A toy drone's teal top shell has an opening for a dark cockpit, which goes in from below. Please design the cockpit.

Measure from the craft's middle in the seating plane: x aft, z up, mm. The opening is a half egg about the x axis: nose radius 5.2 centred on x −16.7, then an arc of radius 40.2 to a greatest radius of 6.9 at x −6, cut off at x 2.7. The shell's seats face down at z 0. Three ABS pins, 1.4 across, point down from them at (−23.4, 0) and (0, ±8).

Inside the shell, stay clear of a rib at x 2.8, of walls curved at radius 24.6 about (−28.5, ±28.5), and of a screw head at x −15.8 that reaches z −4.2.

A thumb may press on the crest with 30 N. The colour must not wear off. We need 200,000 a year, for indoor use.

Since the colour must last under thumbs, it goes through the material: dark ABS, injection moulded as a hollow dome with a 1 mm wall, 1.2 mm at its flat rear. The dome follows the opening with a gap of 0.2 mm.

Entry from below lets a flange hide behind the opening. It is 1.2 mm thick and 19.8 mm wide at the rear, and narrows toward the nose to clear the shell's curved walls. Its three 1.65 mm holes take the pins, whose ends are then formed into heads by heat.

A push on the crest hangs on those heads, not on the seats. At x −6 the rear pair carries 30 x 17.4 / 23.4 = 22 N, so 11 N a pin, or 7 MPa in 1.4 mm of ABS. All three pins stand within 2 mm of the dome's outside, which keeps the flange's bending lever short.

The flange is open under the dome, and the rear face leans by 1°, so the piece leaves a two-part mould without slides.

The part in FreeCAD (millimetres):

```python
"""Cockpit. The seating plane, z 0 in the brief, lies at z = COCKPIT_Z here; x and y are the brief's."""

import math
import FreeCAD as App
import Part
from FreeCAD import Vector

DRAFT = 1
WALL = 1
COCKPIT_Z = 31.2
COCKPIT_NOSE_X, COCKPIT_WAIST_X, COCKPIT_TAIL_X, COCKPIT_R, COCKPIT_CURVE = -16.7, -6, 2.5, 6.7, 40
COCKPIT_AXIS = Vector(0, 0, COCKPIT_Z), Vector(1, 0, 0)
STAKES = [(-23.4, 0), (0, 8), (0, -8)]
FLANGE, FLANGE_R, FLANGE_T, FLANGE_HOLE_D = [(-25.3, 1.7), (-17, 5.9), (-0.8, 9.9), (COCKPIT_TAIL_X, 9.9)], 1, 1.2, 1.65  # round the dome's foot


def lean(height, angle=DRAFT):
    """How far a drafted wall moves over this height."""
    return height * math.tan(math.radians(angle))


def symmetric(half):
    """A whole outline, anticlockwise, from its half on the +y side."""
    return [(x, -y) for x, y in half] + [(x, y) for x, y in reversed(half) if y]


def flange_outline(z, inset=0.0):
    """The flange's rounded outline at height z, moved in by inset."""
    points = [Vector(x, y, z) for x, y in symmetric(FLANGE)]
    r = FLANGE_R - inset
    arcs = []
    for i, corner in enumerate(points):
        before = (corner - points[i - 1]).normalize()
        after = (points[(i + 1) % len(points)] - corner).normalize()
        n1, n2 = Vector(before.y, -before.x, 0), Vector(after.y, -after.x, 0)
        centre = corner - (n1 + n2) * (FLANGE_R / (1 + n1.dot(n2)))
        arcs.append((centre + n1 * r, centre + (n1 + n2).normalize() * r, centre + n2 * r))
    edges = []
    for i, (start, middle, end) in enumerate(arcs):
        edges.append(Part.Arc(start, middle, end).toShape())
        edges.append(Part.LineSegment(end, arcs[(i + 1) % len(arcs)][0]).toShape())
    return Part.Wire(edges)


def cockpit_profile(grow=0.0):
    """The half section of the cockpit's egg: a round nose that runs into one long arc. The curve moves out by grow; the flat rear end moves aft whichever sign grow has."""
    nose = Vector(COCKPIT_NOSE_X, 0, COCKPIT_Z)
    centre = Vector(COCKPIT_WAIST_X, COCKPIT_R - COCKPIT_CURVE, COCKPIT_Z)
    nose_r, outward = COCKPIT_CURVE - (nose - centre).Length + grow, (nose - centre).normalize()
    tail = COCKPIT_TAIL_X + abs(grow)
    rear = Vector(tail, centre.y + math.sqrt((COCKPIT_CURVE + grow) ** 2 - (tail - centre.x) ** 2), COCKPIT_Z)
    foot = Vector(tail, 0, COCKPIT_Z)
    tip = nose - Vector(nose_r, 0, 0)
    joint = nose + outward * nose_r
    return Part.Face(Part.Wire([
        Part.Arc(tip, nose + (outward + Vector(-1, 0, 0)).normalize() * nose_r, joint).toShape(),
        Part.Arc(joint, centre + Vector(0, COCKPIT_CURVE + grow, 0), rear).toShape(),
        Part.LineSegment(rear, foot).toShape(),
        Part.LineSegment(foot, tip).toShape(),
    ]))


def cockpit_body(inset=0.0):
    """The dome as one full solid with a drafted rear face; with the wall as inset, the room inside it."""
    dome = cockpit_profile(-inset).revolve(*COCKPIT_AXIS, 180)
    x = COCKPIT_TAIL_X - 1.2 * inset - lean(FLANGE_T)
    behind = Part.Face(Part.makePolygon([
        Vector(x + lean(10), -20, COCKPIT_Z - 10),
        Vector(x + 20, -20, COCKPIT_Z - 10),
        Vector(x + 20, -20, COCKPIT_Z + 10),
        Vector(x - lean(10), -20, COCKPIT_Z + 10),
        Vector(x + lean(10), -20, COCKPIT_Z - 10),
    ])).extrude(Vector(0, 40, 0))
    return dome.cut(behind).removeSplitter()


body = cockpit_body()
room = cockpit_body(WALL)

# the flange, staked at the nose and on both sides of the rear wall
flange = Part.makeLoft([flange_outline(COCKPIT_Z), flange_outline(COCKPIT_Z - FLANGE_T, lean(FLANGE_T))], True, True)
openings = [f.extrude(Vector(0, 0, -FLANGE_T)) for f in room.Faces if f.BoundBox.ZMax < COCKPIT_Z + 0.01]
holes = [Part.makeCylinder(FLANGE_HOLE_D / 2, FLANGE_T, Vector(x, y, COCKPIT_Z - FLANGE_T)) for x, y in STAKES]
flange = flange.cut(openings + holes)

result = flange.fuse(body.cut(room)).removeSplitter()
Part.show(result)
```
